This member runs along one side of a lift table's base, carrying a scissor pivot and guiding a scissor roller. Sizes are in mm: x runs forward from the rear upright, y outward from the table's middle, z up from the end beams' decks.
- Stand on both decks and fill the 1523 between the beams' uprights. Each foot corner has an inside radius of 7.5.
- Guide a roller 46 in diameter at y 210 to 230, axis at z 29, from x 1053 to 1393. It may lift 2 at most.
- Back a pivot boss that ends at x 550, y 234, z 29. Its 25 bore is reamed after welding, out through this part.
- Meet a cross tube at y 210, and a keel underneath at y 232 to 238.
- Carry half of 1000 kg and, at most, half of the table's own 275 kg, together 6.25 kN, centred at x 797, between wheels at x 1455 and, at the furthest, x 8.
- Resist road salt. 500 a year.

One section has to be both beam and roller track, so I use a channel of 60 x 30 x 6, sawn from S355 and open toward the table's middle. Its flanges must be parallel: those of the common rolled channel of this size slope, and the roller would run on one edge. The 48 mm between its flanges gives the 46 mm roller 2 mm of play: the lower flange carries it and the upper one stops it lifting out. The web's inner face lies at y 234, against the boss and 4 mm clear of the roller. The flanges end at y 210, where the cross tube meets them.

The rear wheel carries 6.25 x 658 / 1447 = 2.84 kN. At the boss, 542 mm further on, that makes 1.54 kNm. Over the channel's 10.3 cm3 there it is 149 N/mm2, under half of the steel's 355, before the keel helps.

A 26 mm hole behind the boss lets the 25 mm reamer run out. It lies 1 mm below mid-height, where it costs the section little. Both lower end corners are cut off by 7.5 mm to clear the beams' bends. The rail is powder coated with the base against salt. The steel roller will wear that coat off its track, from x 1053 to 1393, so the track must be kept oiled.

The part in OpenSCAD (millimetres):

```openscad
// Near rail. Here z is the brief's x; y points up from the rail's mid-height, 30 above the decks;
// x points toward the table's middle from the web's back, which is the brief's y 240.

$fn = 96;

BASE_REAR = -803;
BASE_FRONT = 732;
BEAM_T = 6;
BEAM_R = 7.5;
DECK_Z = 196;  // top of the end beams' webs
RAIL_H = 60;
RAIL_W = 30;
RAIL_T = 6;
RAIL_Z = DECK_Z + RAIL_H / 2;
RAIL_X = BASE_REAR + BEAM_T;
RAIL_L = BASE_FRONT - BASE_REAR - 2 * BEAM_T;
RAIL_HOLE = 26;
ROLLER_D = 46;
PIVOT_X = -247;
FOOT_Z = DECK_Z + RAIL_T + ROLLER_D / 2;
eps = 0.01;

// Channel along z, with its back on x = 0 and its flanges toward +x.
module channel(h, w, t, length) {
    linear_extrude(length)
        difference() {
            translate([0, -h / 2]) square([w, h]);
            translate([t, -h / 2 + t]) square([w, h - 2 * t]);
        }
}

difference() {
    channel(RAIL_H, RAIL_W, RAIL_T, RAIL_L);

    // the lower corners clear the end beams' bends
    for (z = [0, RAIL_L])
        translate([-eps, -RAIL_H / 2, z])
            rotate([90, 0, 90])
                linear_extrude(RAIL_W + 2 * eps)
                    circle(BEAM_R, $fn = 4);

    translate([-eps, FOOT_Z - RAIL_Z, PIVOT_X - RAIL_X])
        rotate([0, 90, 0])
            cylinder(d = RAIL_HOLE, h = RAIL_T + 2 * eps);
}
```
